This sliding holder carries one suction cup on a 45 mm square bar, its corners rounded to 6 mm, and is moved by hand to suit the pane. The bar has 7.5 mm holes at 25 mm pitch in its back wall for fixing the position. The fixing screw turns in an M10 weld nut, DIN 929, on the holder's back. At the innermost setting the holder's middle is 155 mm from the bar's centre, where brackets end at 112 mm. A 32 mm guide tube for the cup's stem stands against one side, square to the bar. The cup's lip is 176 mm ahead of the bar's axis and may carry 2,085 N along the pane, along the bar or across it, as the pane is turned. It mustn't rattle or tilt visibly. Outdoor use, 160 a year.

The load tries to tip the holder with 2,085 N x 0.176 m = 367 N m. A clamping screw alone shouldn't carry that, so the walls must bear on the bar. I saw the holder from 55 mm square S355 tube with 5 mm walls and broach the bore to 45.5 mm, since a drawn tube's inside isn't true enough. The walls end up 4.75 mm thick.

The brackets allow 2 x (155 - 112) = 86 mm of length, and I use 80. With 0.25 mm of play a side, the holder can tip by only 0.5 / 80, or 0.4°, before its ends bear. With the pane turned a quarter, the load twists the holder round the bar instead. The bar's flats end 16.5 mm from their middle, so it turns by about 0.25 / 16.5, or 0.9°, before the walls bear, which is 2.7 mm at the lip. That's the larger tilt, but it stays under 1°.

A 12.6 mm hole in the middle of the back wall lets an M10 screw through. Its 7 mm point drops into the bar's hole and takes the load along the bar: 2,085 N / 38.5 mm² = 54 MPa in shear. Its shoulder presses on the bar and stops the rattle. The weld nut sets the hole's size, as its 12.5 mm collar has to sit in it. An 11 mm hole would pass the screw, but it would be 1.5 mm too small for the collar.

The flat side gives the guide tube a straight line for welding.

The part in build123d (millimetres):

```python
"""Cup holder: x along the bar, z toward the cup, from the middle of the holder's bore."""

import math
from build123d import *

CUT = Mode.SUBTRACT
CROSSBAR = 40
FRAME_R = 6
SLEEVE = 50
HOLDER = 55
SLEEVE_PLAY = 0.25
SLEEVE_WALL = (SLEEVE - CROSSBAR) / 2 - SLEEVE_PLAY
HOLDER_L = 80


def upward(wire):
    face = Face(wire)
    return face if face.normal_at().Z > 0 else -face


def outline(*corners):
    """A face through corners (x, y), or (x, y, radius) where the corner is rounded."""
    face = upward(Wire.make_polygon([c[:2] for c in corners]))
    for x, y, radius in (c for c in corners if len(c) == 3 and c[2]):
        face = face.fillet_2d(radius, [min(face.vertices(), key=lambda v: math.hypot(v.X - x, v.Y - y))])
    return face


def rectangle(xs, ys, radius=0):
    return outline((xs[0], ys[0], radius), (xs[1], ys[0], radius), (xs[1], ys[1], radius), (xs[0], ys[1], radius))


def about(size, centre=0):
    return centre - size / 2, centre + size / 2


def rod(d, start, end, mode=Mode.ADD):
    way = Vector(end) - Vector(start)
    with Locations(Plane(start, z_dir=way)):
        Cylinder(d / 2, way.length, align=(Align.CENTER, Align.CENTER, Align.MIN), mode=mode)


def rod_z(d, zs, x=0, y=0, mode=Mode.ADD):
    rod(d, (x, y, zs[0]), (x, y, zs[1]), mode)


def tube(size, wall, radius, xs):
    """Rectangular tube along x, size[0] in y and size[1] in z."""
    for less, mode in ((0, Mode.ADD), (wall, CUT)):
        section = rectangle(about(size[0] - 2 * less), about(size[1] - 2 * less), radius - less)
        extrude(Plane.YZ.offset(xs[0]) * section, xs[1] - xs[0], mode=mode)


with BuildPart() as part:
    tube((HOLDER, HOLDER), SLEEVE_WALL, FRAME_R, about(HOLDER_L))
    rod_z(12.6, (-HOLDER / 2, 0), mode=CUT)  # takes the weld nut's 12.5 collar

result = part.part
```
